A fuse base hangs on copper bars by plastic hooks whose gap suits 10 mm bars. This part adapts one hook to 5 mm bars, and the fitter takes it off again for thick ones.

- Hook gap: 10.3 mm. Wanted with the part in place: 5.1 to 5.4 mm.
- Hook arm behind the gap: 10 mm wide, 11.2 mm deep from bearing face to back, free on both sides and behind.
- Datum: a 1.9 mm square socket, 3.2 deep, in the middle of the bearing face's width and 3 mm from the hook's tip. The face is flat from 2.2 mm on the tip side of it to 1.8 mm on the other.
- The bar slides in from the tip.
- Fitting: from the front, through a round hole of 16.2 mm centred 1 mm from the socket toward the tip.
- Load: 250 N squeezes it between bar and hook for years.
- Indoors, beside live bars, V-0.
- 300,000 a year.

The part is a small block in lasting compression with two springy arms, so glass-filled PBT V0 suits it, moulded in two halves that part at mid-height.

The block is 5 mm thick and leaves 5.3 mm for the bar. Two 1 mm slits keep its walls even. What remains bears on roughly 28 mm² of the hook's flat face: 250 / 28 = 9 MPa.

A 1.6 mm square peg enters the socket and stops the part sliding out with the bar. Arms 1.2 mm thick reach round the hook, and 0.7 mm barbs close behind its back with 0.3 mm of play. With 11.5 mm of free arm the strain is at most 1.5 x 1.2 x 0.7 / 11.5² = 0.95%, so it can be unclipped again.

At 12.4 x 6 mm it passes the 16.2 mm hole. Both edges that can meet the bar have a 0.8 mm lead-in, so it fits either way up.

CAD program (build123d, mm):

```python
"""Spacer. Narrows a hook to 5 mm bars. It lies with the bar's side at y = 0 and the hook toward +y."""

from build123d import *

DRAFT = 0.5
PLAY = 0.2
WALL = 1.5
SLACK = 0.3  # where the tolerances of two mouldings add up
BAR_THIN = 5
BAR_THICK = 10
HOOK_W = 10
HOOK_DEEP = 21.5
THROAT = BAR_THICK + SLACK
SPACER_H, SPACER_FACE, SPACER_ARM, SPACER_BARB, SPACER_SLIT, KEY, LEAD_IN = 6, 2.5, 1.2, 0.7, 1, 1.6, 0.8


def span(x0, x1, y0, y1, mode=Mode.ADD):
    """A rectangle by its edges, in the open sketch."""
    Polygon((x0, y0), (x1, y0), (x1, y1), (x0, y1), align=None, mode=mode)


thick, side = BAR_THICK - BAR_THIN, HOOK_W / 2
grip = thick + HOOK_DEEP - THROAT + SLACK
with BuildPart() as spacer:
    with BuildSketch():
        span(0, side + SPACER_ARM, 0, SPACER_FACE)
        span(0, KEY, 0, thick)
        span(KEY + SPACER_SLIT, side, 0, thick)
        Polygon((side, 0), (side + SPACER_ARM, 0), (side + SPACER_ARM, grip + WALL), (side + PLAY, grip + WALL),
                (side - SPACER_BARB, grip + 2 * PLAY), (side - SPACER_BARB, grip), (side, grip), align=None)
        mirror(about=Plane.YZ)
    extrude(amount=SPACER_H / 2, taper=DRAFT)
    chamfer(spacer.edges().group_by(Axis.Z)[-1].sort_by(Axis.Y)[0], LEAD_IN)
    mirror(about=Plane.XY)
    with Locations((0, thick)):
        Box(KEY, 2 * WALL, KEY)

result = spacer.part
```
